An exhaust silencer hangs under a helicopter's 38 mm tail boom from two of these, 80 a year. The silencer is 64 mm across, weighs 0.5 kg, reaches about 140 °C and is wrapped at each support in a 2 mm heat-proof band. Its axis runs parallel to the boom's, 62 mm below. A separate clamp half, 12 mm long, covers the top of the boom; its lower face lies 0.5 mm above the boom's axis, and its two M3 screws come down 23 mm either side. The silencer must be removable without loosening the boom, and engine shake must not work it loose.

One piece serves as the boom clamp's lower half and the silencer's ring. Its profile is the same through its 12 mm thickness, so it is milled from 6061 plate in one outline. No cutter can leave a sharp inner corner, so the two where the neck meets the shoulders have a 1.5 mm radius, like those where the neck meets the ring.

The upper face stops 0.5 mm below the boom's axis. That leaves a 1 mm gap to the top half, and the screws grip the tube before the halves meet. They thread 11 mm deep into the two shoulders, where thread locker keeps shake from turning them.

The lower ring is bored 67.4 mm. Silencer and band measure 68 mm, so the band is squeezed by 0.3 mm all round and holds without metal touching hot metal. A 5.3 mm wall and a 2 mm slit at the bottom let one M3 cross screw close the ring, through plain holes into a lock nut that shake does not turn; opening it frees the silencer alone. Between the two bores 9.3 mm of metal remains, in a neck 24 mm wide.

The part in OpenSCAD (millimetres):

```openscad
// Silencer hanger, drawn flat: origin on the boom's axis, y up, z along the boom.

$fn = 192;
eps = 0.01;

PITCH = 0.5;  // M3
CLEAR = 3.4;  // M3
PIPE_Z = 354;
SILENCER_D = 64;
BAND_T = 2;  // firesleeve, which keeps the silencer's heat out of hanger and boom
BAND_SQUEEZE = 0.3;
BOOM_D = 38;
BOOM_Z = 416;
CLAMP_T = 12;
CLAMP_GAP = 0.5;
CLAMP_X = 23;
SIDES = [1, -1];

HANGER_DROP = BOOM_Z - PIPE_Z;
HANGER_R = SILENCER_D / 2 + 7;
HANGER_PINCH = HANGER_DROP + HANGER_R + 4;

// A blind thread along -y, with the core drilled two pitches deeper.
module tapped(d, depth) {
    rotate([90, 0, 0]) {
        translate([0, 0, -eps])
            cylinder(d = d, h = depth + eps);
        cylinder(d = d - PITCH, h = depth + 2 * PITCH);
    }
}

module neck() {
    polygon([
        [12, -40], [12, -22],
        [CLAMP_X + 4.5, -16], [CLAMP_X + 4.5, -CLAMP_GAP],
        [-CLAMP_X - 4.5, -CLAMP_GAP], [-CLAMP_X - 4.5, -16],
        [-12, -22], [-12, -40]
    ]);
}

module pinch_lug() {
    offset(r = 2) offset(delta = -2)
        translate([-7, -HANGER_PINCH - 4])
            square([14, HANGER_PINCH + 4 - HANGER_DROP]);
}

module face() {
    // 1.5 mm fillets in the inner corners
    offset(r = -1.5) offset(delta = 1.5) {
        translate([0, -HANGER_DROP])
            circle(r = HANGER_R);
        neck();
        pinch_lug();
    }
}

module hanger() {
    difference() {
        linear_extrude(height = CLAMP_T, center = true)
            face();

        // boom
        cylinder(d = BOOM_D, h = CLAMP_T + 2 * eps, center = true);

        // silencer and its band
        translate([0, -HANGER_DROP, 0])
            cylinder(d = SILENCER_D + 2 * (BAND_T - BAND_SQUEEZE),
                     h = CLAMP_T + 2 * eps, center = true);

        // pinch slot and screw
        translate([-1, -HANGER_PINCH - 5, -CLAMP_T])
            cube([2, HANGER_PINCH + 5 - HANGER_DROP, 2 * CLAMP_T]);
        translate([0, -HANGER_PINCH, 0])
            rotate([0, 90, 0])
                cylinder(d = CLEAR, h = 14 + 2 * eps, center = true);

        // clamp screws
        for (side = SIDES)
            translate([side * CLAMP_X, -CLAMP_GAP, 0])
                tapped(3, 11);
    }
}

hanger();
```
